- A robot vacuum's suction mouth needs a wiper along its rear edge, to hold back dust that the roller throws rearward.
- It is carried by a flat, upright plastic face on the roller's guard, between 6 and 9 mm above the floor.
- The face is 145.5 mm wide. Just ahead of its ends, two skids carry the guard on the floor.
- It has to touch hard floors all the time, and give way to joints, grit and rugs without lifting the guard.
- It is dragged at 0.3 m/s for hours, over floors that may be damp.
- 200,000 pieces a year.

A wiper that yields to every joint and still returns is a plain strip of rubber. EPDM takes damp and wear, and in 1 mm sheet it bends easily over a short free height. A strip this simple needs no mould, so it is die-cut.

It is 9.3 mm high. The upper 3 mm cover the guard's face and give 136 × 3 = 408 mm² for bonding. The remaining 6.3 mm hang free and reach 0.3 mm below floor level, so the edge stays lightly pressed on the floor while the skids carry the weight.

At 136 mm long it leaves 9.5 mm of the face in all, so it can be placed by hand without overhanging. The corners are rounded at 1 mm.

The model, in FreeCAD:

```python
"""Guard lip, drawn lying flat: X runs along it, Y is up once it is fitted, and Z is its thickness, from the bonded side.

The origin is the middle of that side, 4.35 mm above the floor.
"""

import FreeCAD as App
import Part
from FreeCAD import Vector

MOUTH_Z = 9

LIP_SIZE = (136, MOUTH_Z + 0.3, 1)  # it wipes the floor

lip = Part.makeBox(*LIP_SIZE, Vector(-LIP_SIZE[0] / 2, -LIP_SIZE[1] / 2, 0))
corners = [e for e in lip.Edges if abs(e.CenterOfMass.z - LIP_SIZE[2] / 2) < 1e-6]
lip = lip.makeFillet(1, corners)

result = lip
Part.show(result)
```
